Needed: the floor and rear wall of a mains-powered bench instrument, 400 a year. It carries the electrical parts and comes off for service. Datum: x from the middle, y rearward from the middle of the depth, z from the bench.

- Cover: 274 mm between its sides; front lip underside z 8, with M4 points at y -85, x ±42 and ±124; rear flange's inner face y 113.5, with M3 points at z 75.5, x 0 and ±110.
- Rear feet: M4 at (±124, 97).
- Transformer, 620 g: M4 at (100, -21) and (100, 49).
- Circuit board: M3 at x -45 and 55, y 24.5 and 102.5.
- Rear wall (x, z): inlet 27 x 19.5 at (100, 28), M3 at ±20; fuse Ø12 at (78, 56); switch 19 x 12.7 at (112, 56); nine-pin socket at (30, 22.4), screws ±12.5; two jacks 13.2 x 12 at (-26, 22.1) and (-8, 22.1).
- Two M4 earth points near (73, 65).
- Cooling air for a 5 W motor behind x -125 to -60.

Floor and rear wall are one sheet with one bend, so the earth path has no joint and every connector is wired before the case is closed. I choose 1.5 mm DC01 steel: it's cheap, carries the transformer and takes self-clinching nuts and studs. Zinc plating protects it and, unlike paint, leaves the earth points conductive.

The sheet is 273.2 mm wide, which leaves 0.4 mm on each side in the cover. It runs from y -94 under the lip to the rear flange, then up to z 81, past the flange screws. The inside bend radius is 1.5 mm.

All openings are laser-cut in the flat. The lip's screw holes are 5 mm for M4 to take up scatter in the bends. Holes for clinch parts are 4.2 mm for M3 and 5.4 mm for M4, and 4 mm for the earth studs. Nine slots, 3 x 36 mm at 7 mm pitch, let air out behind the motor.

The part in CadQuery (millimetres):

```python
"""Base."""

import cadquery as cq

CASE_W, CASE_D = 280, 230
REAR = CASE_D / 2
UNDER = 8
SKIN = 1.5
SIDE_T = 3
COVER_W = CASE_W - 2 * SIDE_T
BASE_W, BASE_FRONT, BASE_BEND_R, PANEL_TOP = COVER_W - 0.8, -94, 1.5, 81
FLOOR = UNDER - SKIN
PANEL = REAR - SKIN
FOOT_X = 124
LIP_SCREW_Y = -85
FEET = [(x, y) for y in (LIP_SCREW_Y, 97) for x in (-FOOT_X, FOOT_X)]
LIP_SCREWS = [(x, LIP_SCREW_Y) for x in (-42, 42)]
REAR_SCREWS = [(x, 75.5) for x in (-110, 0, 110)]
VENT_W, VENT_H, VENT_Z = 3, 36, 42
VENTS = [(-120 + 7 * k, VENT_Z) for k in range(9)]  # behind the motor
CLEAR = {2.5: 2.9, 3: 3.4, 4: 4.5, 5: 5.5}
CLINCH = {3: (4.2, 6.3, 1.5), 4: (5.4, 7.9, 2)}  # shank, body, height
BOARD_W, BOARD_D, BOARD_T, BOARD_X, STANDOFF = 110, 96, 1.6, 5, 8
BOARD_Y, BOARD_Z = PANEL - SKIN - 0.5 - BOARD_D / 2, FLOOR + STANDOFF
BOARD_TOP = BOARD_Z + BOARD_T
BOARD_HOLES = [(i * (BOARD_W / 2 - 5), j * (BOARD_D / 2 - 9)) for i in (-1, 1) for j in (-1, 1)]
STANDOFFS = [(BOARD_X + x, BOARD_Y + y) for x, y in BOARD_HOLES]
JACK_X, JACK_SIZE = (-26, -8), (13.2, 18, 12)  # RJ11
DSUB_X, DSUB_RISE, DSUB_SCREWS = 30, 6.3, 25  # DE-9
TRANSFORMER = (100, 14)
TRANSFORMER_HOLES = 70
TRANSFORMER_SCREWS = [(TRANSFORMER[0], TRANSFORMER[1] + s * TRANSFORMER_HOLES / 2) for s in (-1, 1)]
INLET = (100, 28)
INLET_BODY = (27, 19.5)
INLET_SCREWS = 40
FUSE, FUSE_D = (78, 56), 12
SWITCH, SWITCH_BODY = (112, 56), (19, 12.7)
EARTHS = [(74, 74), (72, 56)]


def floor_holes():
    """(x, y, diameter) in the base's floor."""
    return ([(x, y, CLEAR[4] + 0.5) for x, y in FEET[:2] + LIP_SCREWS] + [(x, y, CLINCH[4][0]) for x, y in FEET[2:] + TRANSFORMER_SCREWS]
            + [(x, y, CLINCH[3][0]) for x, y in STANDOFFS] + [(x, y, 4) for x, y in EARTHS])


def inlet_screws():
    return [(INLET[0] + s * INLET_SCREWS / 2, INLET[1]) for s in (-1, 1)]


def dsub_screws():
    return [(DSUB_X + s * DSUB_SCREWS / 2, BOARD_TOP + DSUB_RISE) for s in (-1, 1)]


def panel_holes():
    """(x, z, diameter) in the rear panel."""
    return [(x, z, CLINCH[3][0]) for x, z in REAR_SCREWS + inlet_screws()] + [(x, z, CLEAR[3]) for x, z in dsub_screws()] + [(*FUSE, FUSE_D + 0.3)]


def panel_windows():
    """(x, z, width, height, corner radius) in the rear panel."""
    return ([(*INLET, INLET_BODY[0] + 0.6, INLET_BODY[1] + 0.6, 2), (*SWITCH, SWITCH_BODY[0] + 0.2, SWITCH_BODY[1] + 0.2, 0.2), (DSUB_X, BOARD_TOP + DSUB_RISE, 19.2, 11, 2)]
            + [(x, BOARD_TOP + JACK_SIZE[2] / 2, JACK_SIZE[0] + 1, JACK_SIZE[2] + 1, 0.5) for x in JACK_X] + [(x, z, VENT_W, VENT_H, 1.4) for x, z in VENTS])


base = (
    cq.Workplane("YZ")
    .moveTo(BASE_FRONT, FLOOR)
    .lineTo(PANEL - BASE_BEND_R - SKIN, FLOOR)
    .tangentArcPoint((PANEL, FLOOR + BASE_BEND_R + SKIN), relative=False)
    .lineTo(PANEL, PANEL_TOP)
    .lineTo(PANEL - SKIN, PANEL_TOP)
    .lineTo(PANEL - SKIN, UNDER + BASE_BEND_R)
    .tangentArcPoint((PANEL - SKIN - BASE_BEND_R, UNDER), relative=False)
    .lineTo(BASE_FRONT, UNDER)
    .close()
    .extrude(BASE_W / 2, both=True)
)

for x, y, d in floor_holes():
    base = base.cut(cq.Workplane("XY", origin=(x, y, FLOOR)).circle(d / 2).extrude(SKIN))

for x, z, d in panel_holes():
    base = base.cut(cq.Workplane("XZ", origin=(x, PANEL, z)).circle(d / 2).extrude(SKIN))

for x, z, w, h, r in panel_windows():
    base = base.cut(cq.Workplane("XZ", origin=(x, PANEL, z)).rect(w, h).extrude(SKIN).edges("|Y").fillet(r))

result = base
```
